A robot that climbs windows has a water tank at its rear, and it needs a lid for life. Measure from the robot's centre, glass at z=0, in mm.

The tank is ABS, with a rim 1.5 wide at z=46. Its outline is an L: a bar from x=−51 to 51, y=−98 to −78.3, and a leg from x=−51 to −34.4 that runs on to y=−15.3. It holds 50 ml and takes every attitude.

Inside lies a felt wick, 5 x 5, top at z=37.6. It rests on ribs at (12,−91) and (−42.7,−52) and must stay on them. Its inner side, at y=−88.5, must not back away from the nozzles at x=±33. As water leaves, air must get in through a stick-on membrane, 8 across, at (0,−86). We make 60,000 a year.

Never opened and watertight in any attitude means a weld rather than screws and a seal. The tank is ABS, so the lid is ABS too, injection moulded, and the two are joined by ultrasound.

The plate is 1.5 mm thick and follows the rim. Under it runs a ridge 0.35 mm high and 0.55 mm wide at its root, over the middle of the rim; it melts first and makes the seam. A seam that must stay watertight needs a sharp edge, which melts quickly and evenly. The flanks stand at 38° to the vertical and take 0.27 mm off each side, so they meet at the crest; a root of 0.9 mm would leave a flat 0.35 mm wide. The root keeps its width round the corners too: with the fillets of the plate's outline it would grow to 0.89 mm at the inner corner of the L, and the flat would be back there. A tongue inside it reaches 1.5 mm below the rim, with 0.15 mm of play (0.3 mm at the tank's outer wall, which leans by 10°), and holds the lid in place during the weld.

The lid also keeps the wick. Two pegs come down over its ribs to z=37, so they press into the felt by 0.6 mm, and by a little more once the ridge has melted. Two longer pegs stand at its inner side behind the nozzles and stop it from backing away. A 2 mm hole under the membrane lets air in.

CAD program (CadQuery, mm):

```python
"""Rear tank lid."""

from math import cos, radians, sin, tan
import cadquery as cq

DRAFT = 1
DIRECTOR_H, DIRECTOR_W, DIRECTOR_FLANK = 0.35, 0.55, 38  # the flanks meet in a sharp edge
NECK_X = -42.7
NOZZLE_X, NOZZLE_Y, NOZZLE_Z, NOZZLE_TILT = 33, 101.3, 34.3, 10
TANK_FACE = -5.2
TANK_TOP = 46
TANK_T = 1.5
TANK_X, TANK_Y, LEG_X, LEG_Y = 51.3, 78, -34.1, 15
TANK_VENT = (0, 86)
WICK = 5
WICK_Z = 32.6
WICK_Y = 88.5
WICK_RESTS = [(12, WICK_Y + WICK / 2), (NECK_X, 52)]

tilt = radians(NOZZLE_TILT)
front = NOZZLE_Y + ((TANK_TOP - NOZZLE_Z) * sin(tilt) + TANK_FACE) / cos(tilt)
under, middle = TANK_TOP + DIRECTOR_H, TANK_T / 2


def plan(inset, short, z=under):
    """The tank's outline at z, inset at the sides and cut short at the front."""
    x, leg_x = TANK_X - inset, LEG_X - inset
    leg_y, tank_y = LEG_Y + inset, TANK_Y + inset
    r = 3.2 - inset / 2
    return (
        cq.Workplane("XY", origin=(0, 0, z))
        .moveTo(-x, front - short)
        .lineTo(-x, leg_y + r)
        .tangentArcPoint((r, -r))
        .lineTo(leg_x - r, leg_y)
        .tangentArcPoint((r, r))
        .lineTo(leg_x, tank_y - r)
        .tangentArcPoint((r, r))
        .lineTo(x - r, tank_y)
        .tangentArcPoint((r, r))
        .lineTo(x, front - short)
        .close()
    )


def pegs(d, spots, z):
    """Drafted pegs from the underside of the lid down to z."""
    return (
        cq.Workplane("XY", origin=(0, 0, under))
        .pushPoints(spots)
        .circle(d / 2)
        .extrude(z - under, taper=DRAFT)
    )


plate = (
    plan(0.3, 0)
    .extrude(TANK_T)
    .faces(">Z")
    .workplane(origin=(0, 0, 0))
    .pushPoints([TANK_VENT])
    .hole(2)
)

# The ridge that melts in an ultrasonic weld
edge = middle - DIRECTOR_W / 2
flank = DIRECTOR_H * tan(radians(DIRECTOR_FLANK))
director = (
    plan(0.3 + edge, edge)
    .extrude(-DIRECTOR_H, taper=DIRECTOR_FLANK)
    .cut(
        plan(0.3 + edge, edge, TANK_TOP)
        .offset2D(flank - DIRECTOR_W)
        .extrude(DIRECTOR_H, taper=DIRECTOR_FLANK)
    )
)

# tongue that locates it
tongue_h = under - (TANK_TOP - 1.5)
tongue = (
    plan(TANK_T + 0.45, 2.1)
    .extrude(-tongue_h)
    .cut(plan(TANK_T + 1.65, 3.3).extrude(-tongue_h))
)

# Pegs press the wick on its rests, and stand behind it at the nozzles
rest_pegs = pegs(2.4, WICK_RESTS, WICK_Z + WICK - 0.6)
nozzle_pegs = pegs(2.6, [(x, WICK_Y - 1.1) for x in (-NOZZLE_X, NOZZLE_X)], WICK_Z + 1)

lid = plate.union(director).union(tongue).union(rest_pegs).union(nozzle_pegs)

result = lid.mirror("XZ")
```
